- Middle of a steering servo's housing; holds motor, potentiometer and gear pins in line. 200,000 a year.
- Datum: x and y from the case's middle, z from the lower seam. Covers of 20 x 8.5 mm meet it at z 0 and 8.4; two M1 screws pass through opposite corners, and the upper cover has 1.02 mm peg holes in the other two, all 1.05 mm in from both sides.
- Potentiometer, x -5.7: body 6 mm, flat 2.6 from its axis, 2.6 high, top at z 4.7; bush 1.8.
- Steel pins: 1 mm, 4.625 from the potentiometer, foot z 3.8; then 0.8 mm, foot z 4.9.
- Motor 6 x 10, face at z 4.7, shaft up; its pinion has a 2.2 mm hub from z 5.1 up.
- Nominal centres pin to pin 4.125, pin to motor 3.075; hold within 0.03 in dry and room air.
- Wheels up to 6.94 mm across turn above z 5.95, on the potentiometer's axis above z 7.1.
- Board 10.8 x 6.8, centred at x -2.4, top at z -0.6; two corners have notches of radius 0.5 about x -7.8, y 2.95 and x 2.3, y -2.95.
- Ribbon 2.1 x 0.7 leaves through the lower cover's 3.1 mm slot, floor z -5.5.
- Teeth push the 1 mm pin with up to 20 N.

Every gear axis starts here, so one moulded block carries them all. PA6 fills the roughly 0.6 mm walls left beside a gear well 7.2 mm wide. It grows about 0.7% in room air, so I mould the two fine centres at 4.11 and 3.06 mm; they grow to 4.14 and 3.08, within 0.015 of nominal both ways, which leaves 0.015 for the mould.

A 1 mm deck divides gears from motor. The pin holes are 0.02 mm tight, and bosses above and below the deck give the loaded pin a hole 2.1 mm deep. Motor and potentiometer press into 5.9 mm seats with flared mouths; the potentiometer's flat keys it.

Below, a lip locates the cover and stops the board, and two unevenly placed pegs let the board fit one way only. A tongue fills the cover's slot, and the notch in its tip leaves 0.5 mm for the 0.7 mm ribbon, which it pinches. Above, two 1 mm pegs, 1.8 mm high, line up the upper cover.

CAD program (FreeCAD, mm):

```python
"""Middle case.

Here z runs up from the base of the closed case, so the brief's z 0, the lower seam, lies at 6.2.
Gear 1 turns on the 0.8 mm pin, gears 2 and 4 on the 1 mm pin, gear 3 and the output on the potentiometer's axis."""

import math

import FreeCAD as App
import Part
from FreeCAD import Vector

CASE_L = 20
CASE_T = 8.5
CORNER_R = 0.5
LOWER_SEAM = 6.2
UPPER_SEAM = 14.6
WALL = 0.7
GEAR_WALL = 0.6  # the top cover's long walls, which the upper lip fits
DRAFT = 0.5
INNER_R = 0.25
FLOOR_R = 0.18  # where floors and ceilings meet the walls
PLAY = 0.1  # beside the lips, over the pins and behind the board
LEAD_IN = 0.15  # at the mouths of small holes
SEAT_LEAD_IN = 0.3
SEAT_FLARE = 10  # degrees, at the mouth of the potentiometer's seat
CHAMFER = 0.1  # on pins, lips and gear bores
EDGE_BREAK = 0.05  # at holes with thin walls
LIP_T = 0.4
LIP_H = 0.6
RIB_T = 0.5
SCREW_INSET = 1.05
SCREW_CLEAR = 1.15
POST_R = 0.95
PEG_D = 1
PEG_H = 1.8  # the pegs enter before the pins do
CORNER_CORE = 7  # depth of the cores under the pegs
CORNERS = [(sx, sy) for sx in (-1, 1) for sy in (-1, 1)]
SCREW_CORNERS = [(1, 1), (-1, -1)]
PEG_CORNERS = [(1, -1), (-1, 1)]

# distances between centres: module and teeth; the shifts of pinion and wheel cancel out
MESH_1_CENTRES = 0.15 * (9 + 32) / 2  # motor to gear 1
MESH_2_CENTRES = 0.15 * (10 + 45) / 2  # gear 1 to gear 2
MESH_5_CENTRES = 0.25 * (11 + 26) / 2  # gear 4 to the output
MESH_2_FACE = 0.9  # width of the wheel
HUB_PLAY = 0.04  # at each end of a hub: a stack of two gears floats 0.12
WHEEL_GAP = 0.25  # between wheels that pass over each other; their float takes 0.16 of it at most
SHAFT_PRESS = 0.02  # interference of pins and shafts in their plastic bores
SEAT_PRESS = 0.1  # interference of motor can, potentiometer and ribbon in their seats
OUTPUT_X = -5.7
SWELL_ROOM = 0.015  # the two fine meshes are moulded so much closer, as the nylon grows in room air
PIN_2_X = OUTPUT_X + MESH_5_CENTRES
PIN_1_X = PIN_2_X + MESH_2_CENTRES - SWELL_ROOM
MOTOR_X = PIN_1_X + MESH_1_CENTRES - SWELL_ROOM
UNDER_DECK = 10.9
DECK_T = 1
DECK_Z = UNDER_DECK + DECK_T
GEAR_2_Z = DECK_Z + WHEEL_GAP
GEAR_3_Z = GEAR_2_Z + MESH_2_FACE + WHEEL_GAP
WELL_WALL = 0.65  # the middle case's long walls beside gears 2 and 3
WELL_END = PIN_2_X + 2.1  # up to here the upper lip gives way to the wheels
PIN_BOSS_D = 2.4
PIN_THRUST_D = 2.1  # the faces that gears 2 and 4 run against
BUSH_BOSS_D = 3.4
BUSH_BOSS_FLAT = 0.5  # from the axis, where gear 2 passes
PIN_1_D = 0.8
PIN_1_Z = 11.1
PIN_2_D = 1
PIN_2_Z = 10
MOTOR_D = 6
MOTOR_EDGE_R = 0.4
MOTOR_GRIP = 4.3  # length of the socket that presses on the can
DECK_HOLE = 2.6
POT_D, POT_H, POT_FLAT = 6, 2.6, 2.6  # the flat's distance from the axis
POT_BUSH_D = 1.8
BAY_W = POT_D + 0.2
BOARD_L = 10.8
BOARD_X = -2.4
BOARD_PEG_D, BOARD_PEG_H = 0.9, 1.9  # they find the board's notches before the potentiometer's legs reach their holes
BOARD_PEGS = [(-BOARD_L / 2, 2.95), (4.7, -2.95)]  # in two corners, and unlike, so the board fits one way only
WIRE_D = 0.7
LEAD_NOTCH_W = 3 * WIRE_D - SEAT_PRESS  # the tongue's tip grips the ribbon while the cover goes on
LEAD_SLOT_W = 3 * WIRE_D + 2 * RIB_T
LEAD_GAP = 0.5  # the tongue pinches the ribbon, which takes the pull off its solder joints


def edges_at(shape, z):
    return [e for e in shape.Edges if abs(e.BoundBox.ZMin - z) < 0.005 and abs(e.BoundBox.ZMax - z) < 0.005]


def at_corners(corners, inset=SCREW_INSET):
    return [(sx * (CASE_L / 2 - inset), sy * (CASE_T / 2 - inset)) for sx, sy in corners]


def rounded_rectangle(length, width, radius, z):
    x, y = length / 2, width / 2
    u, v = x - radius, y - radius
    d = radius * math.sqrt(0.5)
    return Part.Wire([
        Part.LineSegment(Vector(-u, -y, z), Vector(u, -y, z)).toShape(),
        Part.Arc(Vector(u, -y, z), Vector(u + d, -v - d, z), Vector(x, -v, z)).toShape(),
        Part.LineSegment(Vector(x, -v, z), Vector(x, v, z)).toShape(),
        Part.Arc(Vector(x, v, z), Vector(u + d, v + d, z), Vector(u, y, z)).toShape(),
        Part.LineSegment(Vector(u, y, z), Vector(-u, y, z)).toShape(),
        Part.Arc(Vector(-u, y, z), Vector(-u - d, v + d, z), Vector(-x, v, z)).toShape(),
        Part.LineSegment(Vector(-x, v, z), Vector(-x, -v, z)).toShape(),
        Part.Arc(Vector(-x, -v, z), Vector(-u - d, -v - d, z), Vector(-u, -y, z)).toShape(),
    ])


def drafted(outline, start, end):
    """A solid that narrows by the draft from its start to its end."""
    inset = abs(end - start) * math.tan(math.radians(DRAFT))
    return Part.makeLoft([outline(0, start), outline(inset, end)], True, True)


def case_outline(inset, z):
    return rounded_rectangle(CASE_L - 2 * inset, CASE_T - 2 * inset, CORNER_R - inset, z)


def tongue_outline(inset, z):
    x1 = -CASE_L / 2 + inset
    x2 = -CASE_L / 2 + WALL + LIP_T - inset
    y = (LEAD_SLOT_W - PLAY) / 2 - inset
    return Part.makePolygon([Vector(x1, -y, z), Vector(x2, -y, z), Vector(x2, y, z), Vector(x1, y, z), Vector(x1, -y, z)])


def bay_outline(inset, z):
    """A slot round the output's axis that ends at the wall of the motor's socket, with rounded tips."""
    half = BAY_W / 2 - inset
    socket_r = MOTOR_D / 2 + WALL + inset
    tip_r = 2 * INNER_R - inset
    tip_y = half - tip_r
    tip_x = MOTOR_X - math.sqrt((socket_r + tip_r) ** 2 - tip_y ** 2)
    centre = Vector(tip_x, tip_y, z)
    to_motor = (Vector(MOTOR_X, 0, z) - centre).normalize()
    touch = centre + to_motor * tip_r
    tip = centre + (to_motor + Vector(0, 1, 0)).normalize() * tip_r
    return Part.Wire([
        Part.LineSegment(Vector(OUTPUT_X, half, z), Vector(tip_x, half, z)).toShape(),
        Part.Arc(Vector(tip_x, half, z), tip, touch).toShape(),
        Part.Arc(touch, Vector(MOTOR_X - socket_r, 0, z), Vector(touch.x, -touch.y, z)).toShape(),
        Part.Arc(Vector(touch.x, -touch.y, z), Vector(tip.x, -tip.y, z), Vector(tip_x, -half, z)).toShape(),
        Part.LineSegment(Vector(tip_x, -half, z), Vector(OUTPUT_X, -half, z)).toShape(),
        Part.Arc(Vector(OUTPUT_X, -half, z), Vector(OUTPUT_X - half, 0, z), Vector(OUTPUT_X, half, z)).toShape(),
    ])


def room(inset, long_wall, radius, z, height):
    """The inside of a cover, with a post in each corner."""
    x = CASE_L / 2 - WALL - inset
    y = CASE_T / 2 - long_wall - inset
    side = 2 * (SCREW_INSET + POST_R + inset)
    post = Part.Face(rounded_rectangle(side, side, POST_R + inset, z)).extrude(Vector(0, 0, height))
    inside = Part.makeBox(2 * x, 2 * y, height, Vector(-x, -y, z))
    for px, py in at_corners(CORNERS, 0):
        inside = inside.cut(post.translated(Vector(px, py, 0)))
    at_wall = [
        e for e in inside.Edges
        if e.BoundBox.ZLength > height / 2
        and (abs(abs(e.CenterOfMass.x) - x) < 1e-4 or abs(abs(e.CenterOfMass.y) - y) < 1e-4)
    ]
    return inside.makeFillet(radius, at_wall)


def flatted(diameter, flat, height, taper=0):
    """A cylinder or cone with a flat toward +x."""
    inset = height * math.tan(math.radians(taper))
    if taper:
        section = Part.makeCone(diameter / 2, diameter / 2 - inset, height)
    else:
        section = Part.makeCylinder(diameter / 2, height)
    beyond = Part.Face(Part.makePolygon([
        Vector(flat, -diameter, 0),
        Vector(diameter, -diameter, 0),
        Vector(diameter, -diameter, height),
        Vector(flat - inset, -diameter, height),
        Vector(flat, -diameter, 0),
    ])).extrude(Vector(0, 2 * diameter, 0))
    return section.cut(beyond)


def bore(x, y, diameter, mouth, floor, lead_in=LEAD_IN):
    """A round hole along z from its chamfered mouth to its floor."""
    way = 1 if floor > mouth else -1
    radius = diameter / 2
    axis = Vector(0, 0, way)
    flare = Part.makeCone(radius + lead_in, radius, lead_in, Vector(x, y, mouth), axis)
    hole = Part.makeCylinder(radius, abs(floor - mouth) - lead_in, Vector(x, y, mouth + way * lead_in), axis)
    return hole.fuse(flare)


def motor_socket():
    radius, mouth = (MOTOR_D - SEAT_PRESS) / 2, LOWER_SEAM - LIP_H
    grip_z = UNDER_DECK - MOTOR_GRIP
    grip = Part.makeCylinder(radius, MOTOR_GRIP, Vector(MOTOR_X, 0, grip_z))
    grip = grip.makeFillet(MOTOR_EDGE_R - SEAT_PRESS / 2, edges_at(grip, UNDER_DECK))
    return grip.fuse(Part.makeCone(BAY_W / 2, radius, grip_z - mouth, Vector(MOTOR_X, 0, mouth)))


def gear_well():
    """The room over the deck: inside the lip at the motor's end, out to the walls round gears 2 and 3."""
    height = UPPER_SEAM + 2 * LIP_H - DECK_Z
    well = room(0, WELL_WALL, INNER_R, DECK_Z, height)
    well = well.cut(Part.makeBox(CASE_L, CASE_T, height, Vector(WELL_END, -CASE_T / 2, DECK_Z)))
    well = well.fuse(room(PLAY + LIP_T, WALL, INNER_R, DECK_Z, height)).removeSplitter()
    steps = [e for e in well.Edges if e.BoundBox.ZLength > height / 2 and abs(e.CenterOfMass.x - WELL_END) < PLAY]
    well = well.makeFillet(INNER_R, steps)
    return well.makeFillet(FLOOR_R, edges_at(well, DECK_Z))


lip_z = LOWER_SEAM - LIP_H
case = drafted(case_outline, LOWER_SEAM, UPPER_SEAM)

# lower lips, from post to post: they locate the bottom cover, and the board is soldered while it lies on them
lower_lip = Part.Face(rounded_rectangle(
    CASE_L - 2 * (SCREW_INSET + POST_R + PLAY), CASE_T - 2 * (WALL + PLAY), INNER_R, lip_z
)).extrude(Vector(0, 0, LIP_H))
lower_lip = lower_lip.makeChamfer(CHAMFER, edges_at(lower_lip, lip_z))
case = case.fuse(lower_lip).removeSplitter()

# tongue that shuts the slot, with a notch for the lead in its tip
tip_z = WALL + EDGE_BREAK
tongue = drafted(tongue_outline, LOWER_SEAM, tip_z)
tongue = tongue.cut(Part.makeBox(4 * WALL, LEAD_NOTCH_W, LEAD_GAP, Vector(-CASE_L / 2 - 2 * WALL, -LEAD_NOTCH_W / 2, WALL)))
tongue = tongue.makeChamfer(CHAMFER, [e for e in edges_at(tongue, tip_z) if e.BoundBox.YLength < 0.005])
case = case.fuse(tongue).removeSplitter()

# upper lip and gear well
upper_lip = room(PLAY, GEAR_WALL, INNER_R - PLAY, UPPER_SEAM, LIP_H)
upper_lip = upper_lip.makeChamfer(CHAMFER, edges_at(upper_lip, UPPER_SEAM + LIP_H))
upper_lip = upper_lip.cut(Part.makeBox(
    CASE_L, CASE_T, 3 * LIP_H, Vector(WELL_END + INNER_R - CASE_L, -CASE_T / 2, UPPER_SEAM - LIP_H)
))
case = case.fuse(upper_lip).removeSplitter()
case = case.cut(gear_well())

# bay under the deck, up to the wall of the motor's socket
bay = drafted(bay_outline, lip_z, UNDER_DECK)
bay = bay.makeFillet(FLOOR_R, edges_at(bay, UNDER_DECK))
case = case.cut(bay)

# pegs that pilot the board, rooted in the deck
root_z = UNDER_DECK + DECK_T / 2
for x, y in BOARD_PEGS:
    foot = lip_z - BOARD_PEG_H
    peg = Part.makeCylinder(BOARD_PEG_D / 2, root_z - foot, Vector(BOARD_X + x, y, foot))
    peg = peg.makeChamfer(LEAD_IN, edges_at(peg, foot))
    case = case.fuse(peg)

# bosses under and on the deck
seat_z = UNDER_DECK - POT_H
case = case.fuse(Part.makeCylinder(POT_D / 2 + LIP_T, root_z - seat_z, Vector(OUTPUT_X, 0, seat_z)))
boss_z = PIN_2_Z - WALL
boss_r = PIN_BOSS_D / 2
pin_boss = Part.Face(Part.Wire([
    Part.LineSegment(Vector(OUTPUT_X, -boss_r, boss_z), Vector(PIN_2_X, -boss_r, boss_z)).toShape(),
    Part.Arc(Vector(PIN_2_X, -boss_r, boss_z), Vector(PIN_2_X + boss_r, 0, boss_z), Vector(PIN_2_X, boss_r, boss_z)).toShape(),
    Part.LineSegment(Vector(PIN_2_X, boss_r, boss_z), Vector(OUTPUT_X, boss_r, boss_z)).toShape(),
    Part.LineSegment(Vector(OUTPUT_X, boss_r, boss_z), Vector(OUTPUT_X, -boss_r, boss_z)).toShape(),
])).extrude(Vector(0, 0, root_z - boss_z))
case = case.fuse(pin_boss)
case = case.fuse(Part.makeCylinder(PIN_THRUST_D / 2, WHEEL_GAP - HUB_PLAY, Vector(PIN_2_X, 0, DECK_Z)))
# thrust face under gear 3: a push on the output reaches it through that gear's hub while the potentiometer's shaft still floats
bush_boss = flatted(BUSH_BOSS_D, BUSH_BOSS_FLAT, GEAR_3_Z - HUB_PLAY - DECK_Z)
case = case.fuse(bush_boss.translated(Vector(OUTPUT_X, 0, DECK_Z))).removeSplitter()

# seat of the potentiometer, keyed by its flat
mouth = Vector(OUTPUT_X, 0, seat_z)
case = case.cut(flatted(POT_D - SEAT_PRESS, POT_FLAT, POT_H).translated(mouth))
case = case.cut(flatted(POT_D + SEAT_PRESS, POT_FLAT + SEAT_PRESS, 2 * SEAT_LEAD_IN, SEAT_FLARE).translated(mouth))
case = case.cut(bore(OUTPUT_X, 0, POT_BUSH_D, UNDER_DECK, GEAR_3_Z, SEAT_LEAD_IN))
case = case.cut(motor_socket())
case = case.cut(bore(MOTOR_X, 0, DECK_HOLE, UNDER_DECK, DECK_Z))
case = case.cut(bore(PIN_1_X, 0, PIN_1_D - SHAFT_PRESS, DECK_Z, PIN_1_Z, EDGE_BREAK))
case = case.cut(bore(PIN_2_X, 0, PIN_2_D - SHAFT_PRESS, GEAR_2_Z - HUB_PLAY, PIN_2_Z, CHAMFER))

# screw holes, and pegs whose corners are cored out from below
for x, y in at_corners(SCREW_CORNERS):
    case = case.cut(bore(x, y, SCREW_CLEAR, LOWER_SEAM, UPPER_SEAM, EDGE_BREAK))
for x, y in at_corners(PEG_CORNERS):
    case = case.cut(bore(x, y, PEG_D, LOWER_SEAM, LOWER_SEAM + CORNER_CORE, EDGE_BREAK))
    peg = Part.makeCylinder(PEG_D / 2, PEG_H, Vector(x, y, UPPER_SEAM))
    peg = peg.makeChamfer(LEAD_IN, edges_at(peg, UPPER_SEAM + PEG_H))
    case = case.fuse(peg)

result = case.removeSplitter()
Part.show(result)
```
